A racing quadcopter carries its battery strapped under a flat aluminium plate. Something must lie between them that stops the pack from sliding and keeps the screw heads off it.

Datum: the plate's centre, x across, y lengthwise, in mm.
- Battery: 73 g, 30 wide and 58 long, soft-skinned, changed after every three-minute race.
- Screw heads on the plate's underside: 3.5 across and 1.3 high, at (±10, ±10) and (±15.8, ±17.2).
- The plate has a window, 22 x 10, at its centre. On the centre line it ends at y = ±14.5.
- A 12 mm strap pulls the pack up against the plate.

The piece stays on the plate when the battery is off. Expect grass, dust and 0 to 35 °C. One for each craft, 1,000 a year.

Grip and a soft seat call for rubber. EPDM stands up to weather, and as self-adhesive strip it needs only a steel-rule die.

The thickness is 3 mm. The screw heads are 1.3 mm high, so the pack stays 1.7 mm clear of them before the strap squeezes the rubber.

The outline is a cross, 28 mm wide and 29 mm long, with bars 14 mm wide. Its notches pass the four inner screw heads with 1.25 mm to spare, so those screws can be undone with the pad in place. The outer four lie beyond it. The length matches the plate on the centre line, so no edge hangs over to be peeled off.

The cross covers about 600 mm². The window takes 220 mm² of that, which leaves some 380 mm² bonded to the plate.

The part in CadQuery (millimetres):

```python
"""Battery pad."""

import cadquery as cq

PAD_W, PAD_L, PAD_T, PAD_NOTCH = 28, 31, 3, 6
VTX_Y, VTX_PITCH = 20, 20  # 20 x 20 pattern

ROOT_SCREW = (VTX_PITCH / 2, VTX_Y - VTX_PITCH / 2)

# A cross that passes between the heads of the root screws.
x, y = (v - PAD_NOTCH / 2 for v in ROOT_SCREW)

pad = (
    cq.Workplane("XY")
    .rect(PAD_W, 2 * y)
    .extrude(PAD_T)
    .union(cq.Workplane("XY").rect(2 * x, PAD_L - 2).extrude(PAD_T))
    .edges("|Z")
    .fillet(2)
)

result = pad
```
